- One of two parallel beams that carry a hoist's gearbox and two drum cages under a boom.
- Datum: mid-length. M6 screws pass down through the beam into the gearbox's plate at ±60 mm, and into the cages' 12.7 mm plates at ±139.65 and ±440.35 mm.
- The boom's aluminium spine is welded across the top, 28 mm from the middle, and a brace on the same arm at 237 mm. The boom's braces take most of the line's sideways pull. Plates welded over both ends join the two beams.
- With a line snagged, one cage pulls the far arm down with 0.29 kN at 139.65 mm and 0.47 kN at 440.35 mm.
- The boom stays outdoors all year.
- Eight are needed annually.

Welded end plates turn a hollow beam into a closed vessel: hot gas blows through the last weld, and later any water stays inside. A 5 mm hole in the underside near each end, at ±425 mm, cures both. It is drilled before welding.

The section is 25 x 50 x 2.5 mm tube on edge, in 6061. At the spine the snag gives 0.29 x 168 + 0.47 x 468 = 269 N m, and 269 N m / 4,340 mm³ = 62 MPa. That is low enough for metal softened by the weld. The drilled section at 60 mm sees about the same.

The top wall has 11.2 mm holes that let in crush sleeves, and the bottom wall 6.6 mm holes, so the screws clamp through metal and don't squeeze the tube. The beam is sawn to 910 mm, 8 mm past the outer cage plates. The bolt holes are drilled after welding.

CAD program (build123d, mm):

```python
"""Winch beam."""

from build123d import *

HEAVY = 12.7
PITCH = {3: 0.5, 4: 0.7, 5: 0.8, 6: 1, 8: 1.25, 10: 1.5, 12: 1.75, 16: 1.5, 20: 1.5}
CLEAR = {3: 3.4, 4: 4.5, 5: 5.5, 6: 6.6, 8: 8.5}
TUBE_W = 25
TUBE_H = 50
TUBE_WALL = 2.5
CRUSH_D = 11
BEAM_LENGTH = 910
DRAIN_D, DRAIN_U = 5, 425  # the end ties close the beams: a hole under each end vents the weld and lets rain out
GEAR_BOLT_U = 60
DRUM_U = 290
CAGE_GAP = 288
CAGE_U = (DRUM_U - (CAGE_GAP + HEAVY) / 2, DRUM_U + (CAGE_GAP + HEAVY) / 2)
Z = Vector(0, 0, 1)
DOWN = (Align.CENTER, Align.CENTER, Align.MAX)
SIDES = (-1, 1)


def facing(at, z, x=None):
    """A place whose z axis points that way."""
    return Plane(origin=at, z_dir=z, x_dir=x).location


def hole(at, along, d, depth, **more):
    """A drilled through hole."""
    return dict(at=tuple(at), along=tuple(along), d=d, depth=depth, **more)


def drill(holes):
    """Takes these holes out of the piece in hand."""
    for h in holes:
        with Locations(facing(h["at"], -Vector(h["along"]))):
            Cylinder(h.get("tap", h.get("ream", h["d"])) / 2, h["depth"], align=DOWN, mode=Mode.SUBTRACT)
            if h.get("blind"):
                full = h["depth"] + (3 * PITCH[h["tap"]] if "tap" in h else 0.5)
                Cylinder(h["d"] / 2, full, align=DOWN, mode=Mode.SUBTRACT)
                with Locations((0, 0, -full)):
                    Cone(0, h["d"] / 2, 0.3 * h["d"], align=DOWN, mode=Mode.SUBTRACT)
            if "countersink" in h:
                Cone(h["d"] / 2, h["countersink"] / 2, (h["countersink"] - h["d"]) / 2, align=DOWN, mode=Mode.SUBTRACT)


def sleeved(y, head):
    """A bolt's way through a tube: the wall on the head's side lets the crush sleeve in."""
    return [hole((0, y, head * TUBE_H / 2), -head * Z, CRUSH_D + 0.2, TUBE_WALL), hole((0, y, -head * TUBE_H / 2), head * Z, CLEAR[6], TUBE_WALL)]


def tube_section():
    with BuildSketch(Plane.XZ) as section:
        Rectangle(TUBE_W, TUBE_H)
        Rectangle(TUBE_W - 2 * TUBE_WALL, TUBE_H - 2 * TUBE_WALL, mode=Mode.SUBTRACT)
    return section.sketch


BEAM_BOLTS = [s * u for s in SIDES for u in (GEAR_BOLT_U, *CAGE_U)]
BEAM_HOLES = [h for u in BEAM_BOLTS for h in sleeved(u, 1)]
BEAM_DRAINS = [hole((0, s * DRAIN_U, -TUBE_H / 2), Z, DRAIN_D, TUBE_WALL) for s in SIDES]

with BuildPart() as part:
    extrude(tube_section(), amount=BEAM_LENGTH / 2, both=True)
    drill(BEAM_DRAINS + BEAM_HOLES)

result = part.part
```
